Our transport robot picks up a steel rack that otherwise stands on four legs. Design the leg: 1,600 a year.

Taking the floor as datum, a 4 mm foot plate of 54 × 72 mm lies under the leg, with a 5.5 mm hole at its middle. The rack's top frame, of 30 mm square tube, rests on the leg with its underside at 342 mm. A side rail of the same tube meets the leg's face at 146 mm. The rack is never taken apart, and it stands indoors.

The leg's axis is 330 mm from the rack's middle line, and the robot needs 270 mm free on each side of that line.

With a badly placed load one leg carries 1.3 kN. If someone shoves the rack, friction at the foot adds about 390 N sideways.

I saw the leg from 30 × 30 × 2 mm square tube of S235, the same width as frame and rail, so all faces meet flush for welding. Its length is 342 − 4 = 338 mm, with square ends.

The weight alone is trivial: 1.3 kN on about 220 mm² is under 6 MPa. The shove decides. 390 N over 338 mm is 132 Nm, and with 1,890 mm³ of section modulus that makes 70 MPa, less than a third of the yield. The side rail helps in one direction, and I don't count on it.

The leg reaches 15 mm inward from its axis, so 315 mm stay free beside the middle line. The foot plate, with its 54 mm side across, reaches 27 mm and leaves 303 mm, still more than the robot's 270 mm. The leg needs no vent hole of its own, since gas from welding leaves through the hole in the foot plate.

The model, in build123d:

```python
"""Rack leg, lying along x. The origin is at its middle, which is 173 mm above the floor when the leg stands on its foot plate."""

from build123d import *

RACK_H = 372
TUBE = 30
TUBE_WALL, TUBE_R, WELD_VENT = 2, 2.5, 3
RACK_FOOT = (54, 72, 4)
LEG_L = RACK_H - TUBE - RACK_FOOT[2]
UP = (0, 0, 1)
DOWN = (0, 0, -1)
HANGING = (Align.CENTER, Align.CENTER, Align.MAX)


def facing(point, way):
    """A place whose z points along way."""
    return Location(Plane(origin=point, z_dir=way))


def level(points, z, way=UP):
    return [facing((x, y, z), way) for x, y in points]


def bore(places, d, depth, lead_in=0):
    """Holes into the piece in hand, against each place's z."""
    with Locations(*places):
        Cylinder(d / 2, depth, align=HANGING, mode=Mode.SUBTRACT)
        if lead_in:
            Cone(d / 2, d / 2 + lead_in, lead_in, align=HANGING, mode=Mode.SUBTRACT)


length = LEG_L
mitred = False
vented = False
wall = TUBE_WALL
corner = TUBE_R

with BuildPart() as tube:
    with BuildSketch(Plane.YZ):
        RectangleRounded(TUBE, TUBE, corner)
        RectangleRounded(TUBE - 2 * wall, TUBE - 2 * wall, corner - wall, mode=Mode.SUBTRACT)
    extrude(amount=length / 2, both=True)
    for s in (1, -1) if mitred else ():
        split(bisect_by=Plane((s * (length - TUBE) / 2, 0, 0), z_dir=(-s, -1, 0)))
    if vented:  # in the underside
        bore(level([(0, 0)], -TUBE / 2, DOWN), WELD_VENT, wall)

result = tube.part
```
